A robot's two-finger gripper squeezes boxes and bottles of up to 3 kg with 100 N, and each finger needs a face that holds them without slipping or marking them. The finger's flat face is 20 mm wide and 48 mm long, and lies 2 mm behind the plane where the two fingers meet when closed. There are four fingers per robot, so 200 are needed a year, for indoor use with some cardboard dust.

Two faces pressing with 100 N must hold 3 x 9.81 = 29 N, so friction of 0.15 is the least that works. Bare metal on a smooth bottle is close to that; rubber gives several times as much, and it yields to a box's edge.

I use NBR, which stands up to oily packaging. It is 2 mm thick, so that the pads just touch when the fingers close. At 26 x 18 mm it stays 1 mm inside each side of the finger, where nothing can catch and peel it. The pressure is 100 / (26 x 18) = 0.2 MPa, gentle on cartons. R3 corners also help against peeling.

It is a flat piece, laser-cut from sheet and bonded on. At 200 a year it needs neither a mould nor a cutting die, and a worn one is cheap to replace.

CAD program (CadQuery, mm):

```python
"""Finger pad."""

import cadquery as cq

PAD = (26, 18, 2)

result = (
    cq.Workplane("XY")
    .box(*PAD, centered=(True, True, False))
    .edges("|Z")
    .fillet(3)
)
```
